- Plate under a carriage, from which a pan and tilt head hangs and at which the haulage rope pulls.
- Datum: middle of the underside, x along the track.
- Cross tubes close the space at x = ±180 mm.
- Two 24 mm wide bars lie on top at y = ±61 mm, with M6 threads at x = −140, 0 and 140. They take the head's weight and pitching moment.
- The head's column meets the underside at x = 62: spigot 59.9 mm across and 4 mm high, six M6 threads on a 76 mm circle.
- M10 rope eyes at x = −130 and 155. The rope runs 42 mm below and pulls with up to 1,950 N.
- M8 safety eye at x = −60; switch arm on two M5 screws at x = −172, y = ±10.
- Six a year, under studio lights.

Every load arrives at a hole in one flat piece, so this is a plate, milled from 6061-T6 to 360 × 146 × 12 mm. The length fills the space between the tubes. The width ends flush with the outer sides of the two bars.

The rope runs 42 mm below the underside, so 48 mm below the middle of the plate's thickness, which gives 1,950 N × 48 mm = 93.6 N m at an eye. Across the column's 60 mm bore, the weakest section, the plate's modulus is 2,060 mm³, so this moment causes at most 45 MPa. The direct pull on the 86 × 12 mm that remain there adds 2 MPa, which makes 47 MPa even without the bars.

The 60 mm bore locates the column's spigot, and its screws drop through 6.6 mm holes from above. The bore goes right through, which also saves weight. The six screws into the bars are countersunk, so their heads do not stand out below.

Black anodising cuts reflections. For six plates a year, one drilling program is all the preparation needed.

The part in build123d (millimetres):

```python
"""Deck."""

from math import cos, radians, sin
from build123d import *

CLEAR = {3: 3.4, 4: 4.5, 5: 5.5, 6: 6.6, 8: 9, 10: 11}
LEAD_IN = 0.5
STRAP_HOLE = 10
TUBE = 40
CRADLE_X = 200
DECK_L, DECK_W, DECK_T, DECK_SCREW_X = 2 * CRADLE_X - TUBE, 146, 12, (-140, 0, 140)
BEARER_Y = 61
EYE_X = (-130, 155)
SWITCH_ROOT_X = -172
PAN_X = 62
RISER_PCD, RISER_PILOT = 76, 60
SAFETY_EYE_X = (-60, PAN_X - 66)
UP, DOWN = (Align.CENTER, Align.CENTER, Align.MIN), (Align.CENTER, Align.CENTER, Align.MAX)
Z = Vector(0, 0, 1)
SIDES = (-1, 1)


def at(point, way=Z, across=None):
    """A place whose z axis points along way."""
    return Location(Plane(origin=point, z_dir=way, x_dir=across))


def ring_of(pcd, count, start=0):
    return [(pcd / 2 * cos(radians(start + 360 * k / count)), pcd / 2 * sin(radians(start + 360 * k / count))) for k in range(count)]


def holes(d, depth, points, way=Z):
    """Holes sunk into a face that looks along way."""
    with Locations(*[at(p, way) for p in points]):
        Cylinder(d / 2, depth, align=DOWN, mode=Mode.SUBTRACT)


def sunk(d, depth, points, way=Z):
    """A 90 degree countersink or lead-in, d across at the face."""
    with Locations(*[at(p, way) for p in points]):
        Cone(d / 2 - depth, d / 2, depth, align=DOWN, mode=Mode.SUBTRACT)


def seat(d, depth, points, way=Z):
    """A fitting bore with its lead-in."""
    holes(d, depth, points, way)
    sunk(d + 2 * LEAD_IN, LEAD_IN, points, way)


def on(z, points):
    return [(x, y, z) for x, y in points]


DECK_SCREWS = [(x, s * BEARER_Y) for s in SIDES for x in DECK_SCREW_X]
RISER_SCREWS = ring_of(RISER_PCD, 6)

with BuildPart() as part:
    Box(DECK_L, DECK_W, DECK_T, align=UP)
    seat(RISER_PILOT, DECK_T, [(PAN_X, 0, 0)], -Z)
    holes(CLEAR[6], DECK_T, [(PAN_X + x, y, 0) for x, y in RISER_SCREWS], -Z)
    holes(8, DECK_T, [(SAFETY_EYE_X[0], 0, 0)], -Z)
    holes(10.5, DECK_T, [(x, 0, 0) for x in EYE_X], -Z)
    holes(5, DECK_T, [(SWITCH_ROOT_X, s * STRAP_HOLE, 0) for s in SIDES], -Z)
    holes(CLEAR[6], DECK_T, on(0, DECK_SCREWS), -Z)
    sunk(13.44, 3.5, on(0, DECK_SCREWS), -Z)

result = part.part
```
